Each track of a stair climber is driven through one short shaft from a hollow-output gearbox. Positions in mm from the gearbox's mounting face, outward positive.

- Gearbox bore 25, from -55 to 8, with a keyway for an 8 x 7 x 50 key.
- Toothed aluminium pulley, bore 25, from 8 to 72, with the same key. It must not wander outward.
- Outer support: a ball bearing, bore 17, width 10, from 83 to 93, held in a side plate.
- The shaft goes in last, from outside, together with that plate and bearing, through a pulley that already carries its belt.
- Torque 90 Nm, peak 190 Nm either way. At the peak the belt pulls sideways with about 5 kN.
- Sheltered but damp. 120 shafts a year.

The shaft has to enter from outside, so everything inboard of the collar is one 25 mm diameter, turned 0.02 mm under size to slide through pulley and gearbox. It ends at -54, 1 mm short of the bore's bottom.

A 32 mm collar from 73 to 77 stops the pulley with 1 mm of float. A 22 mm shoulder then meets the bearing's inner ring, and the 17 mm seat is 0.01 mm over size for a press fit. The bearing thus keeps the shaft in place.

At 190 Nm torsion is 62 MPa on the full diameter. The belt's 5 kN between gearbox and bearing adds about 96 Nm, or 63 MPa of bending. Together that is some 125 MPa, which C45 carries with room for the keyways' notches. The two keyways are milled 4 mm deep and 7.97 mm wide, so that the keys sit tight when the drive reverses. The steel is blackened and then oiled against damp, as the black layer alone hardly slows rust.

The model, in CadQuery:

```python
"""Drive shaft."""

import cadquery as cq

AXLE_D = 17
KEYWAY = 7.97  # P9 for the 8 key
SHAFT_D, KEY, KEY_ZS, PULLEY_W, PULLEY_GAP, PULLEY_FLOAT = 25, (50, 8, 7), (-25, 40), 64, 8, 1  # DIN 6885 key
EDGE = 0.5

# slides into gearbox and pulley; the outer bearing keeps it there
shaft = (
    cq.Workplane("XY", origin=(0, 0, -54))
    .circle((SHAFT_D - 0.02) / 2)
    .extrude(54 + PULLEY_GAP + PULLEY_W + PULLEY_FLOAT)
    .faces("<Z").edges().chamfer(EDGE)
    # collar, broken on both edges
    .faces(">Z").workplane().circle(32 / 2).extrude(4)
    .edges(cq.selectors.RadiusNthSelector(-1)).chamfer(EDGE)
    # bearing shoulder and seat
    .faces(">Z").workplane().circle(22 / 2).extrude(6)
    .faces(">Z").edges().chamfer(EDGE)
    .faces(">Z").workplane().circle((AXLE_D + 0.01) / 2).extrude(10)
    .faces(">Z").edges().chamfer(EDGE)
)

keyways = (
    cq.Workplane("YZ", origin=(SHAFT_D / 2 - 4, 0, 0))
    .pushPoints([(0, z) for z in KEY_ZS])
    .slot2D(KEY[0], KEYWAY, 90)
    .extrude(SHAFT_D / 2)
)

result = shaft.cut(keyways)
```
